This lid closes a 180 x 305 mm switch box for dry rooms and carries its handle. Datum: box centreline and near wall's outer face (x, y in mm); the lid rests on the rims of the side and far walls, which are clear for 40 mm below. The near wall stops 25 below that rim, and the hinge's knuckles stand above it, from 19 below the rim down.

Hinge axis: y -0.1, 22 below the rim, with a 1.2 mm leaf to attach at the near end. A 2 mm bearing plate lies underneath. Also welded there are a stop arm along x 72, which holds the open lid at 100°, and an M5 earth stud at (30, 20).

Through the lid pass:
- 10 mm handle bush (0, 212), with two 8 mm spacers at 15 radius, each sweeping ±30° about the x direction
- 10 mm release pin (-74, 220)
- 6 mm studs (-30.3, 194.5), (-3.1, 177.1), (71, 193)
- hasp 16 x 2 at (31.5, 236.5), turned -30°, sloping up at 52° away from the bush
- hook 16 x 3 at (0, 296.4), nose to x -12.5, moving 6 toward +x to release
- four 2 mm rivets, 121 x 38 apart about (0, 107)

Loads: 40 N at the open edge, 620 N sideways on a stop stud. 1,500 a year.

The lid is a shallow pan in 1.5 mm DC01, laser-cut and bent on all four sides. A flat sheet would flex under the handle and leave the rim open; a 20 mm skirt stiffens it and overlaps the side and far walls by 18.5 mm. At the near end it stops 0.7 mm above the hinge's knuckles, which close the rest. That is enough for dry rooms.

Outside it measures 186 x 311.5 mm. That leaves 1.5 mm beside the walls and at the far end, and 2 mm at the near end, where the 1.2 mm hinge leaf goes inside the skirt. The end skirts run the full width to close the corners, with 0.5 mm gaps to the side skirts.

The bush and release pin turn in 10.3 mm holes. Curved slots 9.5 mm wide let the spacers sweep with the handle. The hook's opening ends at x -8.5, so the nose holds 4 mm of sheet, and it reaches x 16 to let the hook swing clear. Stop-stud loads are shared with the bearing plate welded beneath. Powder coat follows welding, with the earth stud masked.

The part in OpenSCAD (millimetres):

```openscad
// Cover. x and y run from the box's datum; z = 0 is the lid's top face, 1.5 above the wall rims.

$fn = 96;

BOX_W = 180;
BOX_L = 305;
SHEET = 1.5;
PLAY = 0.3;
SKIRT = 20;
COVER_X = BOX_W / 2 + 3;
COVER_NEAR = -3.5;
COVER_FAR = BOX_L + 3;
PLATE_Y = 107;
PLATE_HOLES = [121, 38];
PIVOT_Y = 212;
THROW = 60;
LOCK_HOLES = [[0, 15, 19], [180, 15, 19], [180, -15, 14], [180, -15, 31]];  // padlock holes in the handle: the angle of its arm, then mm across and up that arm; the hasp lines up with the first
HASP_W = 16;
HASP_ROOT = 30;
TIE_R = 15;
SPACER_D = 8;
STUD_D = 6;
STOP_R = 35;
STOP_ANGLES = [210, 265];
PRESSER = [71, 193];
STUDS = [for (a = STOP_ANGLES) [STOP_R * cos(a), PIVOT_Y + STOP_R * sin(a)]];
POST_D = 10;
POST_HOLE = POST_D + PLAY;
HOOK_W = 16;
RELEASE = [-74, 220];

bend = 2 * SHEET;
length = COVER_FAR - COVER_NEAR;
middle = (COVER_FAR + COVER_NEAR) / 2;
eps = 0.01;

// A rectangle hanging from y = 0, with its top corners rounded.
module arch(w, h, r) {
    hull() {
        for (x = [r - w / 2, w / 2 - r])
            translate([x, -r]) circle(r);
        translate([-w / 2, -h]) square([w, 1]);
    }
}

// Section of a bent strip: the top and two skirts.
module bent(w) {
    difference() {
        arch(w, SKIRT, bend);
        translate([0, -SHEET]) arch(w - 2 * SHEET, SKIRT, bend - SHEET);
    }
}

// A rectangle between two corners.
module patch(x0, y0, x1, y1, r) {
    offset(r = r) offset(delta = -r)
        translate([x0, y0]) square([x1 - x0, y1 - y0]);
}

module rounds(d, places) {
    for (p = places)
        translate(p) circle(d = d);
}

// A slot of width w along an arc of radius r, from -a to a.
module slot_arc(r, a, w) {
    polygon(concat(
        [for (t = [-a : 2 : a]) (r + w / 2) * [cos(t), sin(t)]],
        [for (t = [a : -2 : -a]) (r - w / 2) * [cos(t), sin(t)]]
    ));
    for (t = [-a, a])
        rotate(t) translate([r, 0]) circle(d = w);
}

// What cover and bearing plate share: two pivots, two curved slots, two stop studs.
module cover_holes() {
    rounds(POST_HOLE, [[0, PIVOT_Y], RELEASE]);
    rounds(STUD_D + 0.1, STUDS);
    for (a = [0, 180])
        translate([0, PIVOT_Y]) rotate(a)
            slot_arc(TIE_R, THROW / 2, SPACER_D + 1.5);
}

module shell() {
    translate([0, middle, 0]) {
        rotate([90, 0, 90])
            linear_extrude(2 * (COVER_X - bend), center = true) bent(length);
        rotate([90, 0, 0])
            linear_extrude(length - 2 * bend, center = true) bent(2 * COVER_X);

        // the skirts run on to close the corners
        translate([0, 0, -SKIRT]) linear_extrude(SKIRT - bend - 1) {
            for (s = [-1, 1]) {
                translate([0, s * (length - SHEET) / 2])
                    square([2 * COVER_X, SHEET], center = true);
                translate([s * (2 * COVER_X - SHEET) / 2, 0])
                    square([SHEET, length - 2 * SHEET - 1], center = true);
            }
        }
    }
}

difference() {
    shell();
    translate([0, 0, -SHEET - eps]) linear_extrude(SHEET + 2 * eps) {
        cover_holes();
        rounds(STUD_D + 0.1, [PRESSER]);
        translate([0, PIVOT_Y]) rotate(-THROW / 2)
            translate([LOCK_HOLES[0][1], HASP_ROOT + 7])
                square([HASP_W + 2 * PLAY, 5.5], center = true);
        patch(-HOOK_W / 2 - 0.5, BOX_L - 11.5, HOOK_W / 2 + 8, BOX_L - 4.5, 1);
        for (x = [-1, 1], y = [-1, 1])
            translate([x * PLATE_HOLES[0] / 2, PLATE_Y + y * PLATE_HOLES[1] / 2])
                circle(1.05);
    }
}
```
